- Four of these pads centre a wafer by its rim, and carry it when they open. Wafer: 299.8 to 300.2 mm across, 0.775 mm thick.
- They sit on two opposed carriers, at ±24° on one and ±14.5° on the other, measured from the line of travel.
- Closed and empty, the faces lie on a 299.5 mm circle. Opening moves each carrier 2 mm out; a wafer 1.2 mm off centre must still land on all four.
- Seat: flat metal, starting 1.75 mm behind the circle, with the nearest back wall 8.45 mm behind the circle. Two M2 threads lie 4.5 mm behind the circle, 6 mm apart.
- The wafer's underside rests 1.6 mm above the seat. Wafers pass over at 2.5 mm.
- One pad may take a carrier's whole 10.4 N. Limits: 15 N at any point, contact within the outer 3 mm.
- An off-centre wafer must slide along the faces without jamming.
- Cleanroom; charge must drain to the seat.
- 2,400 a year; one production tool can be paid for.

At 2,400 a year, a curved ledge is worth a mould. Conductive PEEK drains charge and slides well on the rim. The underside is flat and everything else opens upwards, so the mould needs no slides. All sides have 1° of draft except the face that pushes the rim.

The pad is 21 mm long, and its face is hollowed to the 299.5 mm circle. A wafer that is off across the line of travel meets the face's outer end, 3.8° beyond the middle: 27.8° on one carrier and 18.3° on the other. That is a wedge of 23° a side, which locks only at a friction of tan 23° = 0.42. The force there is 10.4/cos 27.8° = 11.8 N.

The ledge is 4.5 mm long. With the pads open, the smallest wafer, 1.2 mm off, still overlaps it by (149.9 - 1.2) - (149.75 + 1.94 - 4.5) = 1.5 mm.

Under a seated wafer it reaches past the permitted 3 mm, so it is crowned and falls away from the face, at 14° easing to 1°. Only the wafer's edge touches it.

Countersinks keep the screw heads out of the wafers' path.

CAD program (build123d, mm):

```python
"""Wafer pad. The crowned ledge falls toward the wafer's middle, so that only the edge lies on it, and the opening fingers set the wafer down on the robot's blade.
It is steepest at the face: a wafer that starts to follow one opening carrier slips there first, and so stays in the middle."""

from build123d import *

STAND, HANG = (Align.CENTER, Align.CENTER, Align.MIN), (Align.CENTER, Align.CENTER, Align.MAX)
FRONT = (0, -1, 0)
BOTH = (1, -1)
SUNK_HEAD, SUNK_CLEAR = 4.5, 2.2  # ISO 10642 M2
POCKET_R = 149.75
PAD_L, PAD_W, PAD_T, PAD_CHAMFER, PAD_CORNER = 21, 8, 2.5, 0.2, 0.5
PAD_SCREW_R, PAD_SCREW_PITCH = 4.5, 6  # M2 at 0.1 N m, a quarter of what strips the threads of the thinnest seat
LEDGE_L, LEDGE_ROOT, LEDGE_W, LEDGE_TIP, LEDGE_H, LEDGE_CROWN = 4.5, 0.5, 9.5, 4, 1.6, 12
LEDGE_RISE, LEDGE_HOLLOW, LEDGE_FALL = 14, 10, 1  # the slope at the face runs out on that radius to the slope at the tip
PAD_DRAFT = 1  # on all sides but the one that pushes the rim
LEDGE_CORNER = 1  # the mould's cutter leaves it round


def drill(places, diameter, depth):
    with Locations(*places):
        Cylinder(diameter / 2, depth, align=HANG, mode=Mode.SUBTRACT)


def countersink(places, depth):
    drill(places, SUNK_CLEAR, depth)
    with Locations(*places):
        Cone(1, SUNK_HEAD / 2, SUNK_HEAD / 2 - 1, align=HANG, mode=Mode.SUBTRACT)


def ledge_form():
    """The crown's section, run round the hollow and straight on to the tip."""
    centre = Pos(0, 0, LEDGE_H) * Rot(0, -LEDGE_RISE, 0) * Pos(0, 0, LEDGE_HOLLOW)
    run_out = centre * Rot(0, LEDGE_RISE - LEDGE_FALL, 0) * Pos(0, 0, -LEDGE_HOLLOW)
    with BuildPart(mode=Mode.PRIVATE) as form:
        with BuildSketch(run_out * Plane.YZ.location) as crown:
            Circle(LEDGE_CROWN, align=(Align.CENTER, Align.MAX))
        extrude(crown.sketch, -LEDGE_L)
        revolve(crown.sketch, Axis(centre.position, FRONT), 2 * LEDGE_RISE)
    return form.part


def pad_bar():
    """Its face, through x = 0, is hollowed to the pocket's circle. A wafer that is off across the line of travel meets the outer ends, 3.8 degrees further round than the pads' middles:
    a wedge of 23 degrees a side, which friction under 0.4 can't lock"""
    with BuildPart(mode=Mode.PRIVATE) as bar:
        Box(2 * PAD_W, PAD_L, PAD_T, align=STAND)
        draft(bar.faces().filter_by(Axis.Z, reverse=True), Plane.XY, PAD_DRAFT)
        drill([Pos(-POCKET_R, 0, PAD_T) * Rot(0, 0, 180)], 2 * POCKET_R, PAD_T)
        fillet([bar.edges().sort_by_distance((0, k * PAD_L / 2, PAD_T / 2))[0] for k in BOTH], PAD_CORNER)
        chamfer(bar.edges().sort_by_distance((0, 0, PAD_T))[0], PAD_CHAMFER)
    return bar.part


with BuildPart() as pad:
    with BuildSketch() as ledge:
        Polygon((LEDGE_ROOT, LEDGE_W / 2), (-LEDGE_L, LEDGE_TIP / 2), (-LEDGE_L, -LEDGE_TIP / 2), (LEDGE_ROOT, -LEDGE_W / 2), align=None)
        fillet(ledge.vertices().group_by(Axis.X)[0], LEDGE_CORNER)
    extrude(amount=PAD_T)
    draft([face for face in pad.faces().group_by(Axis.Z)[1] if face.center().X < -1], Plane.XY, PAD_DRAFT)
    add(ledge_form(), mode=Mode.INTERSECT)
    add(pad_bar())
    countersink([(PAD_SCREW_R, k * PAD_SCREW_PITCH / 2, PAD_T) for k in BOTH], PAD_T)

result = pad.part
```
